A robot's tool hangs on a gear that swings 90 degrees between two flanged ball bearings, and this part is the shaft through all three. From the gear's middle, the 12 mm gear bore reaches 11 mm to each side and is locked by a set screw; the bearings, also 12 mm in bore, have their outer faces at 21 mm, with inner rings 16.2 mm across, and nothing may stand out beyond 28 mm. It carries up to 1.7 kN in work and must come out from one side for service, and since it sits bare above clean mouldings it must not rust or flake. The yearly need is 150.

To come out from one side, the shaft needs a fixed head at one end and something removable at the other. I turn it with its head from 303 stainless, which needs no coating to stay clean above the mouldings.

The shank is 11.99 mm, so it slides through gear and bearings by hand. The gear's set screw raises a burr where it bears. On a plain shank that burr has only 0.01 mm of play to pass, and the pin can jam when it is drawn out for service. So I turn a recess 11.5 mm across and 8 mm long round the shank at the gear's middle, which keeps the burr below the surface. The head is 16 mm across and 3 mm high. That is just under the inner ring's 16.2 mm, so it bears only on the ring that turns with it. At the other end a groove, 9 mm across and 1.15 mm wide, starts level with the bearing's face and takes a standard DIN 6799 clip. The tail ends at 25 mm, 3 mm inside the limit, and leaves 2.85 mm of metal behind the clip.

The bearings' middles are 18 mm out. The gear bears on the shank beside the recess, from 4 to 11 mm out on each side, so bending in the recess is 850 x (18 - 7.5) / 149 = 60 MPa, far below yield.

The model, in build123d:

```python
"""Wrist pin."""

from build123d import *

PIN_D = 12
KNUCKLE_W = 39
WRIST_RIM = (26.5, 1.5)
CLIP_GROOVE = 1.15
WRIST_PIN_ENDS = (16, 3, 4)  # head across and high, tail
WRIST_PIN_RECESS = (11.5, 8)  # across and long; keeps the set screw's burr below the surface
PIN_PLAY = 0.01


def outline(corners):
    """A face through corners (u, v) or (u, v, radius)."""
    if sum(a[0] * b[1] - a[1] * b[0] for a, b in zip(corners, corners[1:] + corners[:1])) < 0:
        corners = corners[::-1]
    with BuildSketch() as shape:
        Polygon(*[corner[:2] for corner in corners], align=None)
        for u, v, *radius in corners:
            if radius:
                fillet(shape.vertices().sort_by_distance((u, v, 0))[0], radius[0])
    return shape.sketch


def turned(corners, mode=Mode.ADD):
    """An outline of (radius, z) revolved about z."""
    revolve(Plane.XZ * outline(corners), Axis.Z, mode=mode)


r, end = (PIN_D - PIN_PLAY) / 2, KNUCKLE_W / 2 + WRIST_RIM[1]
rim, top, tail = WRIST_PIN_ENDS[0] / 2, end + WRIST_PIN_ENDS[1], -end - WRIST_PIN_ENDS[2]
waist, half = WRIST_PIN_RECESS[0] / 2, WRIST_PIN_RECESS[1] / 2
with BuildPart() as part:
    turned([(0, top), (rim - 0.5, top), (rim, top - 0.5), (rim, end), (r, end), (r, half), (waist, half), (waist, -half), (r, -half), (r, -end), (4.5, -end), (4.5, -end - CLIP_GROOVE), (r, -end - CLIP_GROOVE),
            (r, tail + 0.5), (r - 0.5, tail), (0, tail)])  # groove for a DIN 6799 clip

result = part.part
```
